Design the side plate of a brick tray; each tray has one left and one right, six a year in all.

Datum: front end and top face of the tray's base, a 4 mm board 1078 mm long. The base has slots 3 mm wide and 60.2 mm long along each side, with middles at 88, 478 and 868 mm. Above it lie five bin floors, 200 mm long and 3 mm thick, that fall 15° toward the rear. The upper front edge of the first is 14 mm back and 70 mm up; the others follow every 207.06 mm at the same height. Each has a side slot, 3 × 60.2 mm, at half its length. Boards 3 mm thick and 53.6 mm high stand square under each floor's front edge, and one more behind the last floor.

The tray carries 14.2 kg of bricks, evenly spread, and is supported every 414 mm. Outdoor use on dry runs.

The slots fix a 3 mm sheet, and the floors' slope turns its upper edge into a sawtooth. I laser-cut that outline from plywood: the cut edge is square to the sheet, which is just what floors and risers need to sit on.

Each tooth carries a 60 mm tenon that ends flush with the floor's top, so no brick catches on it. Three more tenons, 4 mm deep, end flush with the base's underside. The 0.2 mm of play leaves room for glue, and the tenons locate the tray without a jig.

Between teeth the plate is only 14.6 mm high. One cheek carries about 28 N on a 414 mm span, which is 1.4 N m, or 14 MPa there without the base's help. Doubled over a bump it is 27 MPa, acceptable because the glued base shares the load. One outline serves left and right.

The part in build123d (millimetres):

```python
"""Cheek."""

from dataclasses import dataclass
from functools import cache
from math import cos, radians, sin, tan
from build123d import *

Z = Vector(0, 0, 1)


@dataclass(frozen=True)
class Profile:
    """A light slotted aluminium section and the hammer nut of its slot."""

    side: float
    slot: float
    lip: float
    web: float
    core: float
    hole: float
    screw: float
    nut_long: float
    nut_thick: float


LIGHT = Profile(side=20, slot=6.2, lip=1.3, web=1.1, core=7.2, hole=4.2, screw=4, nut_long=10, nut_thick=2.6)
STICK = LIGHT.side
LENGTH = 1850
DECK = 560
LEAN = 15
SLOPE = tan(radians(LEAN))
BIN_L = 200
BINS = 5
BIN_RISE = BIN_L * SLOPE
BIN_T, CHEEK_T, BASE_T, TENON = 3, 3, 4, 60
BIN_APEX = (786, 664)  # y, z of the first tooth
SLIDER = (40, 10)
RAIL_TOP = DECK + STICK
BASE_Z = RAIL_TOP + SLIDER[1]
BASE_Y, BASE_TENON_Y = (772, LENGTH), (860, 1250, 1640)


def facing(at, z, x=None):
    """A place whose z points the given way."""
    return (Plane(at, z_dir=z) if x is None else Plane(at, x_dir=x, z_dir=z)).location


def drill(holes):
    """Takes the holes out of the piece that is being built."""
    cutters = []
    for h in holes:
        r, above = max(h.d, h.sink) / 2, h.d / 4
        side = [(0, -above), (r, -above)] + ([(r, 0), (h.d / 2, r - h.d / 2)] if h.sink else [])
        if h.thread and h.thread < h.depth:
            side += [(h.d / 2, h.thread), (h.core / 2, h.thread), (h.core / 2, h.depth)]
        else:
            side += [(h.d / 2, h.depth)]
        side += [(0, h.depth + 0.3 * h.core * h.blind)]
        cutters.append(facing(h.at, h.along) * Solid.revolve(Face(Wire.make_polygon([(r, 0, z) for r, z in side])), 360, Axis.Z))
    add(cutters, mode=Mode.SUBTRACT)


def chamfered(points):
    """An outline in which each point with a third number is broken by a chamfer of that size."""
    out = []
    for before, point, after in zip([points[-1], *points], points, [*points[1:], points[0]]):
        here = Vector(*point[:2])
        out += [tuple(here + (Vector(*other[:2]) - here).normalized() * point[2])[:2] for other in (before, after)] if len(point) > 2 else [point]
    return out


def outline(points, plane=Plane.XY):
    with BuildSketch() as sketch:
        with BuildLine():
            Polyline(*chamfered(points), close=True)
        make_face()
    return plane * sketch.sketch


def plate(sketch, thick, holes=()):
    """A flat piece with its holes."""
    with BuildPart() as piece:
        extrude(sketch, thick, dir=Z)
        if holes:
            drill(holes)
    return piece.part


def tooth(k, u, v):
    """(y, z) of a point u down the floor of bin k and v above it."""
    u, v, a = u + k * BIN_L, v + k * BIN_RISE, radians(LEAN)
    return (BIN_APEX[0] + u * cos(a) + v * sin(a), BIN_APEX[1] - u * sin(a) + v * cos(a))


BASE_TOP = BASE_Z + BASE_T
RISER_FOOT = -BIN_RISE - BIN_T


@cache
def make_cheek():
    """A sawtooth with a tenon for each bin floor, and three into the base.

    It is drawn flat: y and z above are its x, toward the rear, and its y, upward. The base's front end and top face lie at x = 772, y = 594.
    """
    u0, u1 = (BIN_L - TENON) / 2, (BIN_L + TENON) / 2
    top = [tooth(k, u, v) for k in range(BINS) for u, v in ((BIN_T, RISER_FOOT), (BIN_T, -BIN_T), (u0, -BIN_T), (u0, 0), (u1, 0), (u1, -BIN_T))]
    top += [tooth(BINS, BIN_T, RISER_FOOT), tooth(BINS, BIN_T, -BIN_T), tooth(BINS, 20, -BIN_T)]
    under = [(y + s * TENON / 2, z) for y in reversed(BASE_TENON_Y) for s, z in ((1, BASE_TOP), (1, BASE_Z), (-1, BASE_Z), (-1, BASE_TOP))]
    return plate(outline([(BASE_Y[0], BASE_TOP), *top, (BASE_Y[1], BASE_TOP), *under]), CHEEK_T)


result = make_cheek()
```
